Design the fixed tube that links a prism housing to a focusing eyepiece. z = 0 is the housing's face, positive toward the eye.

- Housing: female thread M22 × 0.5, 4.6 mm deep; a prism holder starts at z = −4.0.
- Condenser lens, 18.44 mm across: biconvex, aperture 16.5 mm; at that diameter its eye-side face is at z = 2.42 and the other at −0.72. Its M19 × 0.5 retaining ring is 3 mm long.
- Image at z = 7.1, to be masked to 14.5 mm.
- Eyepiece cell, 20.94 mm across: slides 7.2 mm without turning, and never comes nearer than z = 7.8. Two opposed 2.35 mm pins stand out of it, at z = 20.1 in mid-travel, and must stop at both ends.
- Setting ring outside: 24 mm bore, from z = 3.6 to 29.3.
- End ring: M24 × 0.5 from z = 29.55 to 33.55; its inner lip seats at z = 35.75. Its three M1.6 grub screws bear on the tube at z = 34.55.

The eyecup, at z = 45, may take 30 N sideways. Black inside. 6,000 a year.

Everything here shares one axis, so it is one turned part: 6061-T6 tube, with the slide bore and outer journal cut in one chucking. Black anodising cuts reflections and gives the sliding faces a hard skin.

The 21 mm bore and 23.94 mm journal each leave 0.06 mm of play, with a wall of about 1.5 mm between them. Two milled slots, 2.5 mm wide and 7.2 mm between end centres, stop the cell turning and limit its travel.

A 0.4 mm lip at the image is the mask. The condenser drops in from the housing's end onto its shoulder, under the ring. A collar, 27.6 × 3.6 mm, seats on the housing and forms the setting ring's thrust face.

The weakest section is the relief behind the neck thread, 21.2 mm outside and 19 mm inside. It sees 30 × 45/332 mm³ = 4 MPa. Past the M24 thread the tube narrows to 23.2 mm and ends at the end ring's lip.

The model, in CadQuery:

```python
"""Barrel."""

import math
import cadquery as cq

LENS_D = 18.5
LENS_CLEAR_D = 16.5
CONDENSER_AT, CONDENSER_T, CONDENSER_BACK_R = 23.7, 5.5, -29.5  # gathers the field into the eyepiece
IMAGE_AT, STOP_D, STOP_T = 32.7, 14.5, 0.4  # the field stop is a lip in the barrel
STROKE = 7.2  # of the eyepiece, for -6.5 to +5.5 dioptres


def sag(r, d):
    return r * (1 - math.sqrt(1 - (d / 2 / r) ** 2))


def seat(at, r, clear_d):
    """Where a lens's face crosses its aperture: there its shoulder, spacer or retainer bears."""
    return round(at + sag(r, clear_d), 2)


PLAY = 0.06
EDGE = 0.2
RELIEF_W, RELIEF_DEPTH, RUN_OUT = 1.2, 0.4, 0.8  # behind a thread
FRONT = -25.6
NECK_THREAD_D = 22
NECK_D, NECK_L = 27.6, 3.6
JOURNAL_D, SLIDE_D, BARREL_STUB = 24, 21, 3.8
CONDENSER_SEAT = seat(CONDENSER_AT + CONDENSER_T, CONDENSER_BACK_R, LENS_CLEAR_D) + FRONT
SLIDE_END = IMAGE_AT + STOP_T / 2 + FRONT
RING_L = 25.7
RING_AT = NECK_L - FRONT
TRACK_W = 2.5
RING_GAP = 0.25
END_L = 6.9
END_AT = RING_AT + RING_L + RING_GAP
END_LIP_T = 0.7
END_THREAD_L, SPOUT_D = 3.2, 23.2  # the end ring is screwed home, and its grub screws bear on the spout with 0.03 N m
BARREL_L, SPOUT_Z, THREAD_END = [END_AT + FRONT + z for z in (END_L - END_LIP_T, END_THREAD_L, -RUN_OUT)]
PIN_AT = 45.7
RETAINER_D = 19
RETAINER_THREAD_L = 4.1


def step(d, z0, z1):
    """A round step, or a bore, about z."""
    return cq.Workplane("XY", origin=(0, 0, z0)).circle(d / 2).extrude(z1 - z0)


def rims(part, *places):
    """The circular edges at the given (diameter, z)."""
    return part.edges("%CIRCLE").filter(
        lambda e: any(abs(2 * e.radius() - d) + abs(e.Center().z - z) < 0.01 for d, z in places)
    )


barrel = (
    step(NECK_THREAD_D, -BARREL_STUB, -RELIEF_W)
    .union(step(NECK_THREAD_D - 2 * RELIEF_DEPTH, -RELIEF_W, 0))
    .union(step(NECK_D, 0, NECK_L))
    .union(step(JOURNAL_D - PLAY, NECK_L, THREAD_END))
    .union(step(JOURNAL_D, THREAD_END, SPOUT_Z))
    .union(step(SPOUT_D, SPOUT_Z, BARREL_L))
    .cut(step(STOP_D, -BARREL_STUB, BARREL_L))
    .cut(step(RETAINER_D, -BARREL_STUB, RETAINER_THREAD_L - BARREL_STUB))
    .cut(step(LENS_D, -BARREL_STUB, CONDENSER_SEAT))
    .cut(step(LENS_CLEAR_D, CONDENSER_SEAT, SLIDE_END - STOP_T))
    .cut(step(SLIDE_D, SLIDE_END, BARREL_L))
)
barrel = rims(
    barrel,
    (NECK_THREAD_D, -BARREL_STUB), (NECK_D, 0), (NECK_D, NECK_L), (JOURNAL_D, SPOUT_Z),
    (SPOUT_D, BARREL_L), (SLIDE_D, BARREL_L),
).chamfer(EDGE)

track = (
    cq.Workplane("YZ")
    .center(0, PIN_AT + FRONT)
    .slot2D(STROKE + TRACK_W, TRACK_W, 90)
    .extrude(JOURNAL_D, both=True)
)

result = barrel.cut(track)
```
